Under the stage of a load port, this part holds a sprung plunger and the sensor that sees whether a wafer pod has pressed it. Datum: the plunger's axis at the underside of the stage's 6 mm plate.

- Plunger: acetal, with a collar Ø11.6 and 2 mm thick that touches the stage when free. A pod presses it down 4 mm; its travel must end at 4.8 mm.
- Spring: Ø4.8, in a pocket that ends 8 mm above the datum. It needs 16.5 mm of length with the plunger free, and pushes with 2.5 N at most.
- Sensor: thread M4, 6 mm long, body Ø6 behind it; range 0.5 to 2.5 mm. It must see the pressed collar but neither spring nor housing.
- Room: 11 mm below the datum, as the stage slides close over a deck; 24 mm to either side.
- Dry running, clean room.
- Three for each port, 1,200 a year.

Plunger, spring and sensor have to share 11 mm of height. I mill one block of 6061, 22 x 32 x 10 mm, and anodise it, so that all three take their places from the same part.

From above, a bore of Ø12 goes 6.8 mm deep: 2 mm of collar and 4.8 mm of travel, and its floor is the stop. A Ø5.2 hole continues to 8.5 mm and gives the spring its 16.5 mm. The floor under it is 1.5 mm thick.

The sensor's M4 thread enters from one side, 5 mm below the stage, where the middle of the collar stands when a pod is seated. The block ends 13 mm from the axis, so the 6 mm thread puts the tip at 7 mm, or 1.2 mm from the collar. Opposite, a Ø3.4 hole lets the light out when no collar stops it.

Two M3 threads, 24 mm apart, take countersunk screws from above the stage.

The part in OpenSCAD (millimetres):

```openscad
// Plunger housing.

$fn = 96;
eps = 0.01;

PITCH_M4 = 0.7;
CLEARANCE_M3 = 3.4;

PLUNGER_PRESSED = 4;  // by a seated pod
PLUNGER_TRAVEL = PLUNGER_PRESSED + 0.8;  // so that the pod rests on the stage's locating pins, never hard on a plunger
PLUNGER_COLLAR = [12, 2];  // bore for the 11.6 collar, thickness of the collar
SPRING_Z = -8.5;  // the spring's lower end
SPRING_POCKET = 5.2;
PLUNGER_SCREW_D = 3;
PLUNGER_SCREW_PITCH = 24;  // between the two screws
SEAT_SENSOR = [7, 0, -5];  // the pressed plunger's collar is 1.2 away; the spring, at 4.6, is beyond its range

length = [-9, 13];
width = 32;
height = 10;
corner = 2;

// The rectangle between the two values of u and of v, with rounded corners.
module rect(u, v, radius) {
    translate([u[0] + radius, v[0] + radius])
        offset(r = radius)
            square([u[1] - u[0] - 2 * radius, v[1] - v[0] - 2 * radius]);
}

// A round hole from z0 down to z1.
module drill(d, z0, z1) {
    translate([0, 0, z1])
        cylinder(d = d, h = z0 - z1);
}

// A tapped hole down from z = 0, with its core drilled three pitches deeper.
module blind_thread(d, pitch, depth) {
    drill(d, eps, -depth);
    drill(d - pitch, -depth + eps, -depth - 3 * pitch);
}

difference() {
    translate([0, 0, -height])
        linear_extrude(height)
            rect(length, [-width / 2, width / 2], corner);

    drill(PLUNGER_COLLAR[0], eps, -PLUNGER_COLLAR[1] - PLUNGER_TRAVEL);
    drill(SPRING_POCKET, eps, SPRING_Z);

    translate([length[1], 0, SEAT_SENSOR[2]])
        rotate([0, 90, 0])
            blind_thread(4, PITCH_M4, 9);

    // lets the sensor's light out
    translate([0, 0, SEAT_SENSOR[2]])
        rotate([0, 90, 0])
            drill(CLEARANCE_M3, 0, length[0] - eps);

    // Tapped holes for the plunger housing screws
    for (y = [-1, 1] * PLUNGER_SCREW_PITCH / 2)
        translate([0, y, 0])
            drill(PLUNGER_SCREW_D, eps, -height - eps);
}
```
